We need 200,000 a year of the last gear in a toy's drive, the one fixed to the wheel axle. Take the axle's shoulder as zero. From there the axle has a seat of 2.3 mm, knurled to 2.42 mm, up to 4.25 mm, and the gear is put on from that end.

It is driven by nine acetal teeth, module 0.3, 20 degrees, shift +0.4, at 8.1 mm between centres and a ratio of 5:1. They reach from 1.1 to 4.8 mm. Below 1.1 mm a larger wheel on the same pin comes within 2.5 mm of our axle's centre. A housing leaves 7.3 mm of radius and ends at 4.95 mm. The gear turns at 450 rpm with 5 mN m at most. A paw that stops the toy makes a shock of 40 mN m.

40 mN m on a pitch radius of 6.75 mm is 5.9 N. I give the 45 teeth 3 mm of width, which keeps their roots near 22 MPa, and mould them in nylon, which takes shocks and pairs well with acetal. They are shifted by -0.4 to suit the pinion and thinned by 0.06 mm for backlash.

The toothed part starts at 1.55 mm, above the larger wheel. Only a slim hub, 4.3 mm thick, goes on down to the shoulder and passes that wheel with about 0.35 mm to spare. It also makes the grip longer.

The 2.28 mm bore is pressed over the knurl, and a lead-in of 0.3 mm starts it straight. At the knurl, 40 mN m is 33 N, about 1 MPa over the seat.

Grooves in both faces leave a web of 1.3 mm between hub and rim. All sections are then of similar thickness and shrink evenly, which keeps the gear round.

The model, in build123d:

```python
"""Output gear. Z runs along the axle from its middle, so the shoulder, the brief's zero, is at Z = 6.3."""

from functools import cache
from math import acos, cos, degrees, pi, radians, sin, tan
from build123d import *

FINE_DRAFT = 0.55
MODULE = 0.3
PINION_Z = 9
OUTPUT_Z = 45
SHIFT = 0.4
BACKLASH = 0.06
PINION_ADDENDUM, WHEEL_ADDENDUM, DEDENDUM, ROOT_ROUND = 0.9, 1, 1.3, 0.1  # the first three in modules
WHEEL_2 = (7.85, 10.85)
PRESS = 0.01
SEAT_R = 1.15
SHOULDER_SPAN = (5.7, 6.3)


def polar(r, angle):
    return r * cos(radians(angle)), r * sin(radians(angle))


def post(at, r, start, end, draft=FINE_DRAFT):
    """A round post or core pin along Z, of radius r at its start, that tapers toward its end."""
    with BuildPart() as part:
        with BuildSketch(Plane((*at, start), z_dir=(0, 0, 1 if end > start else -1))):
            Circle(r)
        extrude(amount=abs(end - start), taper=draft)
    return part.part


def turned(points, axis=Axis.Z):
    """A polygon in the XZ plane, revolved."""
    with BuildPart() as part:
        with BuildSketch(Plane.XZ):
            Polygon(*points, align=None)
        revolve(axis=axis)
    return part.part


@cache
def teeth(count):
    """Involute outline, 20 degrees, with a tooth on +X. Pinions are shifted out; wheels are shifted in and give the backlash."""
    shift, play, addendum = (SHIFT, 0, PINION_ADDENDUM) if count == PINION_Z else (-SHIFT, BACKLASH, WHEEL_ADDENDUM)
    pitch, pressure = MODULE * count / 2, radians(20)
    base, tip, root = pitch * cos(pressure), pitch + MODULE * (addendum + shift), pitch - MODULE * (DEDENDUM - shift)

    def half_angle(r):
        roll = acos(min(base / r, 1))
        return degrees((MODULE * (pi / 2 + 2 * shift * tan(pressure)) - play) / (2 * pitch) + tan(pressure) - pressure - tan(roll) + roll)

    with BuildSketch() as outline:
        with BuildLine():
            step, foot = 360 / count, root + ROOT_ROUND
            flank = foot, (max(base, foot) + tip) / 2, tip
            for at in (k * step for k in range(count)):
                rise = ThreePointArc(*[polar(r, at - half_angle(r)) for r in flank])
                fall = ThreePointArc(*[polar(r, at + half_angle(r)) for r in flank])
                Line(rise @ 1, fall @ 1)
                ThreePointArc(fall @ 0, polar(root, at + step / 2), polar(foot, at + step - half_angle(foot)))
        make_face()
    return outline.sketch


def gear_face(count, start, end):
    with BuildPart() as part:
        with BuildSketch(Plane.XY.offset(start)):
            add(teeth(count))
        extrude(amount=end - start)
    return part.part


def bore(r, start, end, lead=0.15):
    """A hole with a lead-in at its start."""
    return turned([(0, start), (r + lead, start), (r, start + lead), (r, end), (0, end)])


@cache
def make_output_gear():
    start, (low, high) = SHOULDER_SPAN[1], WHEEL_2
    with BuildPart() as gear:
        add([gear_face(OUTPUT_Z, low, high), post((0, 0), 2.15, low, start)])
        for face, floor in ((low, low + 0.85), (high, high - 0.85)):  # web between hub and rim
            add(turned([(2.25, face), (5, face), (4.8, floor), (2.45, floor)]), mode=Mode.SUBTRACT)
        add(bore(SEAT_R - PRESS, start, high, 0.3), mode=Mode.SUBTRACT)
    return gear.part


result = make_output_gear()
```
